A bar across a feeder's deck holds IC tubes down, and a flat piece at each end must carry it at a height that the operator sets. Heights count from an M4 stud in the deck's side edge, 3.2 mm below the deck's top. The bar's axis must move between 12.5 and 22 mm. An M3 socket screw, head 5.5 mm across, goes into the bar's end; the stud's hexagonal knob, 16 mm across its flats, clamps the piece against the deck. A hand may push the bar endways with 150 N, half on each piece, and nothing may stay bent. The deck shakes at about 100 Hz. The yearly number is 2,000.

A slotted flat strip does this with one knob: friction holds the height, and the slot's ends limit it. It is laser-cut from 5052-H32 sheet, 3.04 mm thick, and needs no bend.

The strip is 11 wide and 32 long, with a 3.4 mm hole for the bar's screw 5 mm from its top. The slot is 4.3 wide, and its end centres lie 12.5 and 22 mm below that hole. The upper limit matters, because the knob measures 18.5 mm across its corners. At 12.5 mm it still turns past the screw's head, with 0.5 mm to spare.

The push is worst with the bar at its highest: 75 N at 18.8 mm above the deck's top edge. Beside the slot 6.7 mm of width is left, so the stress is 137 MPa, against a yield of about 190.

The model, in OpenSCAD:

```openscad
// Link.

$fn = 96;

SHEET = 3.04;
M3_CLEAR = 3.4;
LINK_W = 11;
LINK_SLOT = 4.3;
LINK_END = 5;
LINK_SLOT_TOP = 12.5;
HOLD_REACH = 22;
reach = HOLD_REACH;
corner_r = 2;

module rectangle_rounded(size, r) {
    offset(r = r)
        square([size[0] - 2 * r, size[1] - 2 * r], center = true);
}

module slot(y1, y2, width) {
    hull()
        for (y = [y1, y2])
            translate([0, y])
                circle(d = width);
}

linear_extrude(height = SHEET)
    difference() {
        translate([0, -reach / 2])
            rectangle_rounded([LINK_W, reach + 2 * LINK_END], corner_r);
        circle(d = M3_CLEAR);
        slot(-reach, -LINK_SLOT_TOP, LINK_SLOT);
    }
```
